A thumb pushes this button down 5 mm to unlock a printer's cover, normally with up to 15 N and at worst 25 N. It works through a wall 1.7 mm thick, at the bottom of an outside recess at least 16.3 wide. Measured from the lower edge of that wall and its outer face, a slot is open at the bottom, where it is 6.2 wide, and narrows to 5.9 at its end 12 up; when the housing is closed, a rim shuts it at 0. Inside, the edge of a steel tab to be pushed lies 10 up, 3.9 to 7.9 in from the outer face and 1.3 to 2.3 beside the slot's middle; an arm stands at 7.9. The tab also lifts the button back. The button must be easy to find by eye and must not fall out. 50,000 a year.

The slot is 12 high and the stroke 5, so the neck through it is 7 high: the slot's end stops it above and the rim below. At 5.6 wide it has 0.2 to 0.3 of play each side.

A thumb plate, 16 by 17, lies outside the wall, and a flange 11 wide inside. They stand 2.1 apart on a 1.7 wall, so the button slides freely and cannot fall out. It goes in from the slot's open end before the housing is closed. Near its top the plate swells to 4 thick, a ledge for the thumb to push down on.

From the neck a finger 2 thick reaches over the tab and ends 0.6 short of the arm. With 25 N at its tip, 25 x 3.9 / (5.6 x 2² / 6) = 26 MPa, which ABS bears. ABS also takes a bright orange well. The mould parts through the middle of the width, so plate and flange need no slides. A window lightens the neck.

The part in CadQuery (millimetres):

```python
"""Release button.

The origin is the lower inner edge of the thumb plate, in the middle of its width; x points outward and y up.
At rest it lies 5 above the wall's lower edge and 0.2 off the wall's outer face.
The constants are places in the printer, where that edge lies at a height of 30 and that face 50 from the middle.
"""

import cadquery as cq

RIB_DRAFT = 0.6
SEAM = 30
BUTTON_W = 16
BUTTON_X = (50.2, 54.2)
BUTTON_TOP = 52
BUTTON_TRAVEL, STEM_W, STEM_TOP = 5, 5.6, 42
PAPER_X = -1
LOCK_HALF = 43
TAB_Z = (36.5, 40)


def outline(points):
    """A face through the points, with the corners rounded that have a radius."""
    corners = [p[:2] for p in points]
    sketch = cq.Sketch().polygon(corners + corners[:1])
    for p in points:
        if len(p) > 2:
            sketch = sketch.reset().vertices(cq.selectors.NearestToPointSelector((*p[:2], 0))).fillet(p[2])
    return sketch.reset()


(x0, x1), low = BUTTON_X, SEAM + BUTTON_TRAVEL
back = x0 - 2.1
thumb = [(x0, low), (x0 + 2, low), (x0 + 2.2, BUTTON_TOP - 8, 4), (x1, BUTTON_TOP - 4, 1), (x1, BUTTON_TOP - 1, 0.8), (x0 + 2.4, BUTTON_TOP - 1, 0.4), (x0 + 2.2, BUTTON_TOP, 0.5), (x0, BUTTON_TOP, 0.5)]
stem = [(back - 1, low), (x0 + 1, low), (x0 + 1, STEM_TOP), (PAPER_X + LOCK_HALF + 0.6, STEM_TOP), (PAPER_X + LOCK_HALF + 0.6, TAB_Z[1]), (back - 1, TAB_Z[1])]
flange = [(back - 1.6, SEAM - 1), (back, SEAM - 1), (back, STEM_TOP + 1), (back - 1.6, STEM_TOP + 1)]


def half(profile, width, draft):
    """Extrudes a profile from the middle plane to one side, narrowing on the way."""
    face = outline([(x - x0, z - low, *r) for x, z, *r in profile])
    return cq.Workplane("XY").placeSketch(face).extrude(width / 2, taper=draft)


button = (
    half(stem, STEM_W, 0)
    .union(half(thumb, BUTTON_W, RIB_DRAFT))
    .union(half(flange, 11, RIB_DRAFT))
    .mirror("XY", union=True)
)

window_x = (back - x0 + 0.3, -0.3)
window_y = (1.8, STEM_TOP - low - 1.8)
window = (
    cq.Workplane("XY")
    .box(window_x[1] - window_x[0], window_y[1] - window_y[0], STEM_W)
    .edges("|Z")
    .fillet(0.5)
    .translate((sum(window_x) / 2, sum(window_y) / 2, 0))
)

result = button.cut(window)
```
